A servo motor's stator is a 40 mm stack of identical sheets; 960,000 sheets a year at 0.5 mm each. Design the sheet, with the motor axis as datum.

Requirements:
- Outside: bonded in a 50 mm bore. A 2 mm dowel in that bore fixes the stack's angle; its tip is at x = −23 mm, y = −6.5 mm.
- Inside: a rotor of 29.2 mm with eight poles. Keep an air gap of about 0.4 mm.
- Twelve coils, one to a tooth, the first tooth at 15°. Each has 56 turns of wire 0.44 mm over its enamel.
- The winding needle enters from the bore and needs a lane 1.5 mm wide between coils. Paper 0.2 mm thick lines the slots and their mouths, and a fold 0.35 mm deep shuts each mouth inside.
- End insulators, one at each end and facing opposite ways, have 1.5 mm pegs on a 23.2 mm radius at 15, 135 and 225°.
- Flux alternates at 200 Hz in normal running.

At nearly a million a year the sheet is stamped in a progressive die. M400-50A strip comes with insulating, self-bonding varnish, so the stack needs no rivets.

The outside is 49.96 mm and the bore 30 mm, which leaves 0.4 mm to the rotor. Teeth are 3.6 mm wide. The slot floors lie 22 mm out, measured along the teeth beside them, and peak at 22 / cos 15° = 22.8 mm in the middle of each slot, so 2.2 mm of iron closes the flux there. That is just enough: neighbouring teeth are a third of a cycle apart, so the iron between them carries 1/√3 of a tooth's flux, and at the tooth's flux density that takes 3.6 / √3 = 2.1 mm. Between paper, fold and needle lane, each coil side has about 5.35 × 2.35 = 12.6 mm². Its turns take 56 × 0.44² = 10.8 mm².

The slot mouth is 2.2 mm; with paper on both lips, 1.8 mm remains for the needle.

The dowel's keyway lies behind a tooth, where the iron is deepest. The peg holes, 1.6 mm, are also behind teeth. Turning an insulator over mirrors its pegs, so four holes at 15, 135, 225 and 345° serve both ends with one blank.

The model, in CadQuery:

```python
"""Lamination. The keyway in its rim takes the frame's dowel."""

from math import cos, radians, sin
import cadquery as cq

frame_w = 54
teeth = 12
sheet_t = 0.5
stator_od, stator_bore = 49.96, 30
tooth_w, tip_back, slot_floor, slot_mouth, slot_corner = 3.6, 15.9, 22, 2.2, 0.3
peg_r = 23.2
peg_hole = 1.6
peg_angles = (15, 135, 225)
dowel_d, dowel_play = 2, 0.1  # ISO 2338
stator_dowel_l = 4
stator_dowel_y = -6.5


def polar(r, angle):
    return r * cos(radians(angle)), r * sin(radians(angle))


peg_holes = [polar(peg_r, angle) for angle in sorted({side * angle % 360 for angle in peg_angles for side in (1, -1)})]


def on_tooth(x, y):
    """A place given along and across the tooth on the slot's -Y side, in the coordinates of the slot on +X."""
    c, s = polar(1, 180 / teeth)
    return x * c + y * s, y * c - x * s


def mirrored(half):
    return [*half, *[(x, -y) for x, y in reversed(half) if y]]


def slot_corners(start=stator_bore / 2 - 1):
    """Corners of the slot on +X, from its mouth round to its mouth."""
    c, s = polar(1, 180 / teeth)
    lip, side = slot_mouth / 2, tooth_w / 2
    return mirrored([(start, -lip), ((tip_back - lip * s) / c, -lip), on_tooth(tip_back, side), on_tooth(slot_floor, side), (slot_floor / c, 0)])


stator_keyway_x = stator_dowel_l + dowel_play - frame_w / 2

# The slot with its mouth, which runs into the bore.
slot = (
    cq.Workplane("XY")
    .polyline(slot_corners())
    .close()
    .extrude(sheet_t)
    .edges("|Z")
    .filter(lambda e: abs(e.Center().y) > slot_mouth / 2 + 0.1)
    .fillet(slot_corner)
)

keyway = (
    cq.Workplane("XY")
    .box(stator_dowel_l, dowel_d + dowel_play, sheet_t, centered=(True, True, False))
    .edges("|Z")
    .fillet(slot_corner)
    .translate((stator_keyway_x - stator_dowel_l / 2, stator_dowel_y, 0))
)

sheet = (
    cq.Workplane("XY")
    .circle(stator_od / 2)
    .circle(stator_bore / 2)
    .pushPoints(peg_holes)
    .circle(peg_hole / 2)
    .extrude(sheet_t)
    .cut(keyway)
)
for i in range(teeth):
    sheet = sheet.cut(slot.rotate((0, 0, 0), (0, 0, 1), i * 360 / teeth))

result = sheet
```
